- One of two side plates that hold a paper reel behind a packing machine.
- Datum: the back face of a vertical steel bracket, 245 to 842 mm above the floor. The part is welded to it.
- The spindle's axis is 317 mm behind the bracket and 490 mm up. Its 30 mm body must lift out toward the back, 30° above level.
- A bronze bearing block lies on the outer face, held by two M6 screws. They are 40 mm from the axis, at 15° above and 75° below level on the bracket's side.
- A cross bar is held by an M10 screw 357 mm behind the bracket and 822 mm up.
- A knob on an M8 stud sits 362 mm behind and 716 mm up.
- Load: half of 350 N.
- Damp hall; 24 a year.

Everything here lies in one plane, so a single laser-cut plate does the job. It runs the bracket's full height for a long weld and reaches 377 mm back, 20 mm past the cross bar's screw.

An open slot, 32 mm wide, leads from the spindle's axis to the back edge at 30°. The reel lifts out along it, with 1 mm to spare on each side.

The bearing's screws set the thickness. At 8 mm, an M6 thread is longer than its own diameter, so no nuts are needed on the reel's side.

Strength is ample. A window of 160 by 430 mm therefore takes out 4.2 kg, and the strips of 82 and 85 mm above and below it still see only about 1 N/mm² from 175 N. Its corners are rounded to 40 mm. S235 welds to the bracket and is painted with it.

The part in CadQuery (millimetres):

```python
"""Reel cheek.

x runs forward, and the bracket's back face is at x = -628; z runs up from the floor; y = 0 is the middle of the plate's thickness."""

import math
import cadquery as cq

SIDES = (-1, 1)
CLEAR = {4: 4.5, 5: 5.5, 6: 6.6, 8: 9, 10: 11, 12: 13.5}
BACK = -620
REEL = (-945, 490)
REEL_SHAFT = 30
REEL_MOUTH = 150
REEL_THICK = 8
REEL_Z = (245, 842)
REEL_BACK = -1005
REEL_BAR = (-985, 822)
REEL_KNOB = (-990, 716)


def window(u0, u1, v0, v1, radius):
    """A plate in the XZ plane, as thick as the cheek, with its corners still to round where radius is 0."""
    plate = (
        cq.Workplane("XZ")
        .center((u0 + u1) / 2, (v0 + v1) / 2)
        .rect(u1 - u0, v1 - v0)
        .extrude(REEL_THICK / 2, both=True)
    )
    return plate.edges("|Y").fillet(radius) if radius else plate


def drill(d, places):
    return cq.Workplane("XZ").pushPoints(places).circle(d / 2).extrude(REEL_THICK, both=True)


def polar(radius, angle):
    return radius * math.cos(math.radians(angle)), radius * math.sin(math.radians(angle))


(x, z), (low, high), mouth = REEL, REEL_Z, polar(120, REEL_MOUTH)
SADDLE_SCREWS = [(x - u, z - v) for u, v in (polar(40, REEL_MOUTH + 45 * s) for s in SIDES)]

shaft_slot = (
    cq.Workplane("XZ")
    .center(x + mouth[0] / 2, z + mouth[1] / 2)
    .slot2D(120 + REEL_SHAFT + 2, REEL_SHAFT + 2, REEL_MOUTH)
    .extrude(REEL_THICK, both=True)
)

result = (
    window(REEL_BACK, BACK - REEL_THICK, low, high, 0)
    .edges("|Y and <X")
    .fillet(15)
    .cut(shaft_slot)
    .cut(window(-850, -690, 330, 760, 40))
    .cut(drill(CLEAR[10], [REEL_BAR]))
    .cut(drill(8, [REEL_KNOB]))
    .cut(drill(6, SADDLE_SCREWS))
)
```
